The door of an electrical cabinet has a window, 496 mm wide and 626 mm high, that lets warm air out. This piece covers it from outside and must keep a 12 mm test finger away from live parts. From the window's middle, the door has twelve M4 threads: five on each side, at 265 mm left and 263 mm right, at heights of -325, -290, 4, 298 and 328 mm, and two more 19 mm to the right, at -325 and 328 mm. Hands lean on it now and then. The room is clean and dry, and flaking paint isn't welcome. One for each of 30 machines a year.

Air wants open area and the finger sets the largest hole, so I perforate a sheet with 7 mm holes, well under 12. Staggered at 10 mm pitch, in rows 8.7 mm apart, they leave 3 mm of metal between them and open about 44 % of the sheet: some 0.14 m² over the window.

A turret press punches this pattern with one standard round tool. Stainless 304, 1 mm thick, needs no paint that could flake from thousands of edges.

The sheet measures 560 x 691 mm and overlaps the window by 31 to 34 mm all round, enough to cover the door's threads. Its twelve screw holes are 4.5 mm. Perforations that would come too near a screw are left out, so each head bears on whole metal.

The part in build123d (millimetres):

```python
"""Door screen, seen from outside with y up. Its origin is the sheet's middle, 1 mm left of the window's middle and 1.5 mm above it.
The coordinates below count from the cabinet's middle and from the floor."""

from math import sqrt
from build123d import *

SCREEN, SCREEN_T, SCREEN_HOLE, SCREEN_PITCH = (-182, 378, 834, 1525), 1, 7, 10
SCREEN_SCREWS = [(x, z) for x in (-166, 362) for z in (853, 888, 1182, 1476, 1506)] + [(118, 853), (118, 1506)]
CLEAR = {3: 3.4, 4: 4.5, 5: 5.5, 6: 6.6, 8: 9, 10: 11, 16: 17.5}  # ISO 273, by the screw's size
UP = (0, 0, 1)


def mid(box):
    return (box[0] + box[1]) / 2, (box[2] + box[3]) / 2


def size(box):
    return box[1] - box[0], box[3] - box[2]


def grown(box, by):
    return box[0] - by, box[1] + by, box[2] - by, box[3] + by


def row_pitch(pitch):
    return round(pitch * sqrt(3) / 2, 1)


def perforations(field, d, pitch, screws, screw_d):
    """Staggered holes over the field by column and row; the sheet is left whole round its screws."""
    (w, h), (cu, cv), rise = size(field), mid(field), row_pitch(pitch)
    across, rows = int((w - d - pitch / 2) / pitch) + 1, int((h - d) / rise) + 1
    spots = {(i, j): (cu + (i - (across - 0.5 - j % 2) / 2) * pitch, cv + (j - (rows - 1) / 2) * rise) for j in range(rows) for i in range(across)}
    return {key: p for key, p in spots.items() if all((p[0] - u) ** 2 + (p[1] - v) ** 2 > (d / 2 + screw_d) ** 2 for u, v in screws)}


def perforated(box, field, d, pitch, screws, screw_d):
    """The face of a perforated sheet."""
    spots, (ou, ov) = perforations(field, d, pitch, screws, screw_d).values(), mid(box)
    rims = [Wire.make_circle(dia / 2, Plane((u - ou, v - ov, 0))) for dia, points in ((d, spots), (screw_d, screws)) for u, v in points]
    return Face(Wire.make_rect(*size(box)), rims)


SCREEN_HOLES = (grown(SCREEN, -2), SCREEN_HOLE, SCREEN_PITCH, SCREEN_SCREWS, CLEAR[4])

with BuildPart() as part:
    extrude(perforated(SCREEN, *SCREEN_HOLES), SCREEN_T, dir=UP, clean=False)

result = part.part
```
